Sand must not get into the rover's box where a suspension pivot passes through its side wall. Design the seal for that opening.

Take the floor's upper face and the pivot's centre line as datums. What passes through is a channel 82 mm wide and 42 mm high, standing on the floor. Out of its top comes a bearing block 70 mm wide with a round top of 35 mm radius, centred 45.5 mm above the floor. The wall is 2 mm sheet, and its notch follows this outline with a 1 mm gap. Nothing moves: channel, block and wall are all fixed to the frame, but they may sit a few tenths of a millimetre off.

Fans hold a slight overpressure inside. The wall has to come off with the seal on it. Four a year.

With no motion to follow, a soft sheet squeezed round the outline is enough; a moulded profile would need a tool for four pieces a year. I cut it by laser from 5 mm closed-cell foam, which lets neither dust nor air through.

The opening is drawn 1 mm smaller than the metal all round: 80 mm wide at the channel, and 34 mm radius at the block. That squeeze takes up the few tenths of misplacement. Outside, the collar is 106 mm wide and 93.5 mm high. It therefore overlaps the wall by at least 11 mm beyond the notch, which is the strip for the glue. It is open at the bottom, where its two feet stand on the floor, so it lifts away with the wall instead of having to be threaded over the pivot.

The feet need a squeeze too. If they only touch the floor, a wall that sits a few tenths of a millimetre high leaves a slit of that height under each, and sand can get in. Both therefore reach 1 mm below the floor's upper face while the foam is free, and the wall presses them onto the floor by that much.

The part in CadQuery (millimetres):

```python
"""Side collar, drawn flat with y up: the floor's upper face is at y = 339.5, the pivot's centre line is at x = 0, y = 385."""

import cadquery as cq

KNEE_Z = 385
BLOCK_R = 35
RAIL_TOP = 338
DECK_T = 1.5
FLOOR_Z = RAIL_TOP + DECK_T
CHANNEL_W = 82
GIRDER_H = 42
COLLAR_T = 5
COLLAR_W = 12
COLLAR_SQUEEZE = 1


def pivot_notch(x, axis, rib, gap):
    """What passes a wall at x, with this gap round it: a channel with ribs so high, and its pivot block."""
    r = BLOCK_R + gap
    w = CHANNEL_W / 2 + gap
    rib_top = RAIL_TOP + DECK_T + rib + gap
    return (
        cq.Workplane("XY")
        .moveTo(x - w, RAIL_TOP)
        .lineTo(x - w, rib_top)
        .lineTo(x - r, rib_top)
        .lineTo(x - r, axis)
        .threePointArc((x, axis + r), (x + r, axis))
        .lineTo(x + r, rib_top)
        .lineTo(x + w, rib_top)
        .lineTo(x + w, RAIL_TOP)
        .close()
    )


axis = KNEE_Z
rib = GIRDER_H

half = CHANNEL_W / 2 + COLLAR_W
foot = FLOOR_Z - COLLAR_SQUEEZE  # the floor squeezes its feet
top = axis + BLOCK_R + COLLAR_W

collar = (  # drawn at its free size
    cq.Workplane("XY", origin=(0, foot, 0))
    .box(2 * half, top - foot, COLLAR_T, centered=(True, False, False))
    .edges("|Z and >Y")
    .fillet(BLOCK_R)
    .cut(pivot_notch(0, axis, rib, -COLLAR_SQUEEZE).extrude(COLLAR_T))
)

result = collar
```
